- Job: holds the nose panel with its charging contacts, and the cradle of a safety scanner, on a robot's base.
- Datum: floor under the turning centre; X forward, Y across, Z up.
- Base: 5 mm aluminium plate, top at Z 30, with two openings 30.3 × 5.3 at X 435, Y ±77.5.
- Panel: its back lies at X 480. Four M4 screws come from ahead at Y ±57, Z 155 and 195.
- Scanner: 80 wide, from Z 90 to 176, passes through the plane X 480.
- Contacts: screw heads and lugs stand out behind the panel within Y ±22, Z 247 to 283.
- Cradle: 154 wide, with M5 threads in its sides at X 440, Z 90 and 134. It must tilt 1 degree each way.
- Load: a charger pushes back with 60 N at Z 265.
- Dry indoor hall; 200 a year.

The charger's push sits 235 mm above the base, so the bracket needs depth along X. I fold 2.5 mm aluminium into a channel standing on end, 159.5 wide, and laser all its openings in the flat.

The cheeks are 90 deep at the foot and taper to 20 at the top, where little moment is left. One 30 mm tab on each cheek drops into the base and is welded. The tabs are the weakest section: 60 × 235 = 14,100 N mm over 2 × 2.5 × 30²/6 = 750 mm³ gives 19 MPa.

The web has a window of 84 × 94 for the scanner and one of 52 × 42 for the contacts' tails. Four 5.4 mm holes in the web take clinch nuts for the panel's M4 screws.

Each cheek has a round hole at Z 90 as pivot and a 7 mm long slot at Z 134. An M5 screw moves 1 mm each way in the slot, which over 44 mm is 1.3 degrees.

The room between the cheeks is 159.5 - 2 × 2.5 = 154.5 mm, 0.5 more than the cradle's width. A channel of 3 mm sheet, 160 wide, would leave just 154 mm, and the cradle could jam. Widened to 160.5, its tabs would reach Y 80.25, but the base's openings end at 80.15. Both channels are folded to ±0.2 mm. That leaves 0.1 to 0.9 mm, which the M5 screws close by drawing the cheeks in.

CAD program (build123d, mm):

```python
"""Sensor bracket. A channel on end, tabbed into the base. Its tapering cheeks take the push of the charger, and have a pivot and a slot for the scanner's tilt."""

from build123d import *

base_z = 25
base_t = 5
rib_tab = 30
sensor_x, sensor_bracket, sensor_cheek, cheek_tab_x = 480, (159.5, 296), (90, 20), 435
scan_z = 150
sensor = (80, 80, 86)
scan_h = 60
sensor_base = 44
tilt_x = 440
tilt_pitch = 44
tilt_slot = 7
panel_screws = (57, 20)
panel_screw_z = 175
contact_opening = (52, 42, 6)
contact_zs = (252, 278)
sensor_sheet = 2.5  # leaves 154.5 between the cheeks, for a cradle of 154
CLEAR = {3: 3.4, 4: 4.5, 5: 5.5, 6: 6.6, 8: 9}
CLINCH = {3: 4.2, 4: 5.4, 5: 6.4, 6: 8.7}
base_top = base_z + base_t
sensor_z = scan_z - scan_h
holder_z = sensor_z + sensor_base / 2


def corners(x, y):
    return [(i * x, j * y) for i in (-1, 1) for j in (-1, 1)]


def facing(point, way):
    return Plane(point, z_dir=way).location


def rounded(points):
    """A polygon through (x, y, corner radius)."""
    face = Face(Wire.make_polygon([p[:2] for p in points]))
    for x, y, r in points:
        if r:
            face = face.fillet_2d(r, [face.vertices().sort_by_distance((x, y, 0))[0]])
    return face if face.normal_at().Z > 0 else -face


def folded(points, t, r):
    """The section of a folded sheet: points run along one face, the metal lies to their left, r is the inner radius."""
    points = [complex(*p) for p in points]
    ways = [(b - a) / abs(b - a) for a, b in zip(points, points[1:])]
    near, far = [], []
    for p, a, b in zip(points, [ways[0], *ways], [*ways, ways[-1]]):
        q, turn = p + 1j * t * (a + b) / (1 + (b / a).real), (b / a).imag
        near.append((p.real, p.imag, (r + t if turn > 0 else r) * (a != b)))
        far.append((q.real, q.imag, (r if turn > 0 else r + t) * (a != b)))
    return rounded(near + far[::-1])


def drill(d, spots, depth=None):
    with Locations(*spots):
        Hole(d / 2, depth)


panel_spots = [(y, panel_screw_z + z) for y, z in corners(*panel_screws)]
tilt_zs = (holder_z - tilt_pitch / 2, holder_z + tilt_pitch / 2)


def channel(front, deep, wide):
    """The plan of a channel on end, open toward -X."""
    return folded([(front - deep, -wide / 2), (front, -wide / 2), (front, wide / 2), (front - deep, wide / 2)], sensor_sheet, sensor_sheet)


(wide, top), (foot, head), t = sensor_bracket, sensor_cheek, sensor_sheet
side = rounded([(sensor_x - foot, base_top, 0), (sensor_x, base_top, 0), (sensor_x, top, 0), (sensor_x - head, top, 5),
                (sensor_x - foot, base_top + 20, 10)])
with BuildPart() as bracket:
    extrude(Pos(0, 0, base_z) * channel(sensor_x, foot, wide), amount=top - base_z)
    with BuildSketch(Plane.XZ):
        add(side)
        with Locations((cheek_tab_x, base_top)):
            Rectangle(rib_tab, 2 * base_t - 2)
        with Locations((tilt_x, tilt_zs[0])):
            Circle(CLEAR[5] / 2, mode=Mode.SUBTRACT)
        with Locations((tilt_x, tilt_zs[1])):
            SlotOverall(tilt_slot, CLEAR[5], mode=Mode.SUBTRACT)
    extrude(amount=wide, both=True, mode=Mode.INTERSECT)
    drill(CLINCH[4], [facing((sensor_x, y, z), (1, 0, 0)) for y, z in panel_spots])
    with BuildSketch(Plane.YZ.offset(sensor_x)):
        with Locations((0, sensor_z + sensor[2] / 2)):
            RectangleRounded(sensor[1] + 4, sensor[2] + 8, 2)
        with Locations((0, sum(contact_zs) / 2)):
            RectangleRounded(*contact_opening)
    extrude(amount=-t, mode=Mode.SUBTRACT)

result = bracket.part
```
